A control board sits in a flat box inside a wire feeder's mains bay. We need the box's cover, 400 a year. Millimetres, from one corner of the 180 × 100 footprint; z is from the underside of the 1.5 thick base plate.

Two M3 pillars stand at x = 129, y = 29 and 72, and end at z = 34. The board, 172 × 94 and centred, is fitted before the cover. Its sockets stick out through the side at y = 100, with their middles at z = 13.85: a D-sub at x = 96, 38.1 wide over its jack posts and 7.9 high, noses 11.5 across at x = 133 and 154, and noses 5 across at x = 11 and 56. Another 5 mm nose is at y = 0, x = 11. Wires leave terminals at y = 0, below z = 20, with middles at x = 21, 48.5, 68.5, 92.5 and 116.5.

The hot parts lie round x = 44, y = 54. A 50 mm fan goes above them, with M3 screws on a 40 mm square. Its air should cross the whole board.

The sockets are already in place and stick out when this cover goes on, so closed holes would block it. Every opening for them is a slot that runs down to the wall's lower edge, and the cover is simply lowered. The D-sub has 1 mm a side, the small noses 1.5. On the terminals' side one slot 90 mm wide, and one of 20 shared with a nose, let the wires out.

The form is a tray, 180 × 100 mm outside. Its top rests on the pillars at z = 34, and its four walls end on the base plate. With 1 mm DC01, laser-cut and folded, the walls stay 2 to 3 mm off the board's edges. The corners are left open, so no welding is needed. Powder coat protects it.

The fan gets a 46 mm opening over the hot parts. Seven slots of 18 × 4 mm, about 480 mm² together, are in the far end wall at x = 180, 136 mm from the fan's middle. The terminals' slots, though, open about 2000 mm² before terminals and wires fill part of them. That is four times the vents. The sockets' slots leave over 900 mm² more round the noses, about twice the vents. All of these are nearer the fan than the vents. Left open, they let much of the air out before it has crossed the whole board. So the slots on both sides are closed with flame-retardant foam strip, 25 mm wide and 2 mm thick, stuck on outside. Its lower edge is level with the base plate's underside, which leaves 5 mm to stick to the wall above the slots. It is cut round the wires, and round the noses just wide enough for each plug to go home. It goes on after the cover, and is renewed whenever the cover has been off. Some air still passes at the cuts and the open corners, so the cooling is to be tested.

CAD program (build123d, mm):

```python
"""Controller cover."""

from math import cos, radians, sin, sqrt, tan
from build123d import *

CUT = Mode.SUBTRACT
UP = (0, 0, 1)
DOWN = (0, 0, -1)
CLEAR = {2.5: 2.9, 3: 3.4, 4: 4.5, 5: 5.5, 6: 6.6}  # clearance holes
SLOT_PLAY = 0.3  # each wall is set in this far from the flat top's corner
T, SKIN = 1.5, 1.0  # thickness of the base plate, and of this cover
BOARD_T = 1.6
BOX = (180, 100, 35)
BOX_POSTS = [(129, 29), (129, 72)]
BOX_BOARD_Z = 6
FAN_AT = (44, 54)
FAN = (50, 10)
FAN_PITCH = 40
BOX_VENTS, BOX_VENT = [(y, 20) for y in range(20, 90, 10)], (18, 4)  # in the wall at x = 180
PORT_H = 12.5
GUN_PLUG_AT = (96, 88)
D_FLANGE = 39.2
LINE_PORTS, LINE_NOSE = [(11, 1), (56, 1), (11, 0)], (5, 4)  # M5 sockets for start, bus and power: x, and 1 for the side at y = 100, 0 for y = 0
SUPPLY_PLUGS_X, TERMINALS = (133, 154), [(48.5, 5), (68.5, 4), (92.5, 7), (116.5, 4)]  # terminals: middle, poles
FAN_TERMINAL_X = 21


def block(xs, ys, zs, mode=Mode.ADD, plane=Plane.XY, corner=0):
    slab([(xs[0], ys[0]), (xs[1], ys[0]), (xs[1], ys[1]), (xs[0], ys[1])], *zs, mode, plane, corner)


def outline(points, plane=Plane.XY, corner=0):
    """The sketch of a polygon. Its corners are rounded alike, or by a point's third number."""
    with BuildSketch(plane) as sketch:
        Polygon(*[p[:2] for p in points], align=None)
        for x, y, radius in [(*p, corner)[:3] for p in points]:
            if radius:
                fillet(sketch.vertices().sort_by_distance((x, y, 0))[0], radius)
    return sketch.sketch


def slab(points, z0, z1, mode=Mode.ADD, plane=Plane.XY, corner=0):
    """An outline on the plane, extruded from z0 to z1."""
    extrude(outline(points, plane.offset(z0), corner), z1 - z0, dir=plane.z_dir, mode=mode)


def flange(a, b, out, up, leg, t=T, angle=90, mitre=(0, 0)):
    """A bend of inner radius t and its straight leg. a to b: where it starts on the outer face; out: onward in the sheet; up: to the inside."""
    a, b, out, up = map(Vector, (a, b, out, up))
    along, turn = (b - a).normalized(), radians(angle)
    arc = lambda r, f: a + up * 2 * t + (out * sin(f * turn) - up * cos(f * turn)) * r
    bend = Wire([Edge.make_three_point_arc(*(arc(2 * t, f) for f in (0, 0.5, 1))), Edge.make_line(arc(2 * t, 1), arc(t, 1)),
                 Edge.make_three_point_arc(*(arc(t, f) for f in (1, 0.5, 0))), Edge.make_line(arc(t, 0), a)])
    p, way = arc(2 * t, 1), (out * cos(turn) + up * sin(turn)) * leg
    q = p + b - a
    face = Face(Wire.make_polygon([p, q, q + way - along * leg * tan(radians(mitre[1])), p + way + along * leg * tan(radians(mitre[0]))]))
    add([Solid.extrude(Face(bend), b - a), Solid.extrude(face, arc(t, 1) - p)])


def on_circle(d, count, start=45):
    return [(d / 2 * cos(radians(start + 360 * k / count)), d / 2 * sin(radians(start + 360 * k / count))) for k in range(count)]


PORT_Z = BOX_BOARD_Z + BOARD_T + PORT_H / 2
FAN_SCREWS = [(FAN_AT[0] + x, FAN_AT[1] + y) for x, y in on_circle(FAN_PITCH * sqrt(2), 4)]
SIDE_VIEW = Plane.YZ  # sketches in (y, z), extruded along x

w, h, deep = BOX
edge = 2 * SKIN
corners = [(edge, edge), (w - edge, edge), (w - edge, h - edge), (edge, h - edge)]
with BuildPart() as cover:
    slab(corners, deep - SKIN, deep)
    for p, q in zip(corners, corners[1:] + corners[:1]):
        a, b = Vector(*p, deep), Vector(*q, deep)
        along = (b - a).normalized()
        flange(a + along * SLOT_PLAY, b - along * SLOT_PLAY, along.cross(Vector(UP)), DOWN, deep - edge - T, SKIN)
    with BuildSketch(Plane.XY.offset(deep)):
        with Locations(FAN_AT):
            Circle(FAN[0] / 2 - 2)
        with Locations(*FAN_SCREWS, *BOX_POSTS):
            Circle(CLEAR[3] / 2)
    extrude(amount=-SKIN, mode=CUT)
    # Slots for wires and sockets; foam strip, stuck on outside once the cover is on, closes what they leave open
    block((TERMINALS[0][0] - 12, TERMINALS[-1][0] + 10), (0, SKIN), (0, 20), CUT)
    block((FAN_TERMINAL_X - 6, FAN_TERMINAL_X + 6), (0, SKIN), (0, 20), CUT)
    for x, top, wide, high in ((GUN_PLUG_AT[0], 1, D_FLANGE + 1, PORT_H), *[(x, 1, PORT_H, PORT_H) for x in SUPPLY_PLUGS_X],
                               *[(*p, LINE_NOSE[0] + 3, LINE_NOSE[0] + 3) for p in LINE_PORTS]):
        block((x - wide / 2, x + wide / 2), (top * h - SKIN, top * h + SKIN), (0, PORT_Z + high / 2), CUT)
    with BuildSketch(SIDE_VIEW.offset(w)), Locations(*BOX_VENTS):
        SlotOverall(*BOX_VENT, rotation=90)
    extrude(amount=-SKIN, mode=CUT)

result = cover.part
```
